Rubber bumpers clip onto a flat aluminium bar, 50 mm high and 8 mm thick. For that, the bar must stand off the steel behind it by exactly the thickness of the rubber's two lips, 8 mm. This small part makes the gap at each screw.

The screw is an M8 with a countersunk head in the bar, 25 mm long, and it goes into a tapped steel wall 8 mm thick. The lips come in from above and below and leave a free space 42 mm high, centred on the screw. Tightening puts about 17 kN through the part, and knocks on the bumper push it against the wall. Floor water can reach it.

One pair of platforms has 44 of them, so 132 a year.

The gap is 8 mm and plate comes 8 mm thick, so the rolled faces can serve as they are. I laser-cut plain rings from S235 plate. Turning 132 of them a year would mean parting and facing each one for the same result.

The outside diameter is 30 mm. In the 42 mm space this leaves 6 mm above and below, so the lips can snap in without meeting steel. The 9 mm hole passes the M8 screw.

The ring's face is 643 mm². A screw force of 17 kN presses on the aluminium bar with 26 MPa, which won't dent it.

The length also suits the screw: 25 mm less 8 mm of bar and 8 mm of ring leaves 9 mm, enough to fill the wall's thread. The rings are tumbled to take off the laser's burr, then zinc plated against floor water.

The model, in OpenSCAD:

```openscad
// Bumper bush. Holds a bumper bar off its carrier by the thickness of the rubber's lips

$fn = 96;

SKIN = 8;
BUMPER_BUSH_D = 30;
CLEAR_M8 = 9;  // ISO 273 medium
eps = 0.01;

d = BUMPER_BUSH_D;
wall = (BUMPER_BUSH_D - CLEAR_M8) / 2;
length = SKIN;

difference() {
    cylinder(d = d, h = length);
    translate([0, 0, -eps])
        cylinder(d = d - 2 * wall, h = length + 2 * eps);
}
```
